Design the carrier for a vehicle's power electronics. It lies above the battery and is lowered in through a deck opening of 286 × 216 mm. Places are x, y in mm from the middle.

- Supports: four M4 posts at (±100, 6) and (±100, −54).
- Units on M4 screws: motor drivers at (±19, 64) and (±125, 64); converter (−45 and 15, −66); contactor (−125 and −71, −24); fuse (−128 and −68, −76); receiver (−41 and 11, −20); relay (−45 and 15, 10).
- Control board on four M3 pillars at (82 ± 50.5, −46 ± 40.5).
- The units weigh 1.1 kg, with jolts of 3 g. Only 14 mm is free below, so nuts can't be held there.
- The drivers' heat, some tens of watts, must spread.
- 120 a year.

Everything is screwed from above, so the plate itself must hold the threads. That sets its thickness: 4 mm gives an M4 screw almost six turns. Strength isn't the issue, since two drivers at 3 g bend it with only about 1.5 MPa.

Aluminium 5052 spreads the drivers' heat and keeps the plate near 0.6 kg. It is a plain rectangle of 280 × 210 mm with 6 mm corners, which passes the deck opening with 3 mm to spare on every side.

Fourteen M4 and four M3 threads take the units and the board's pillars. Four 4.5 mm clearance holes sit over the supports. All holes are cut in one laser run, so their places agree with each other, and the eighteen threads are then tapped. There are no bends.

The model, in CadQuery:

```python
"""Electronics plate."""

import cadquery as cq

SIDES = (-1, 1)
CLEAR = {3: 3.4, 4: 4.5, 5: 5.5, 6: 6.6, 8: 9, 10: 11, 12: 12.5}  # holes for screws
BATTERY_STRAP_X = 100
STANDOFFS_Y = (6, -54)
PLATE_SIZE, PLATE_T = (280, 210), 4
DRIVER = ([(-72, 64), (72, 64)], (118, 76, 34), 53)
CONVERTER = ([(-15, -66)], (70, 46, 22), 30)
CONTACTOR = ([(-98, -24)], (66, 40, 58), 27)
FUSE = ([(-98, -76)], (72, 24, 26), 30)
RECEIVER = ([(-15, -20)], (62, 28, 15), 26)
PRECHARGE = ([(-15, 10)], (70, 22, 28), 30)
BOARD_AT = (82, -46)
BOARD_SIZE = (110, 90)
BOARD_EDGE = 4.5


def moved_by(point, by):
    return point[0] + by[0], point[1] + by[1]


BOARD_SCREWS = [(i * (BOARD_SIZE[0] / 2 - BOARD_EDGE), j * (BOARD_SIZE[1] / 2 - BOARD_EDGE)) for i in SIDES for j in SIDES]
PLATE_SCREWS = [(s * BATTERY_STRAP_X, y) for s in SIDES for y in STANDOFFS_Y]
UNIT_SPOTS = [(x + s * half, y) for spots, size, half in (DRIVER, CONVERTER, CONTACTOR, FUSE, RECEIVER, PRECHARGE) for x, y in spots for s in SIDES]

plate = (
    cq.Workplane("XY")
    .box(*PLATE_SIZE, PLATE_T, centered=(True, True, False))
    .edges("|Z")
    .fillet(6)
    .faces(">Z")
    .workplane(origin=(0, 0, PLATE_T))
    .pushPoints(PLATE_SCREWS)
    .hole(CLEAR[4])
    .pushPoints(UNIT_SPOTS)
    .hole(4)  # M4
    .pushPoints([moved_by(BOARD_AT, spot) for spot in BOARD_SCREWS])
    .hole(3)  # M3
)

result = plate
```
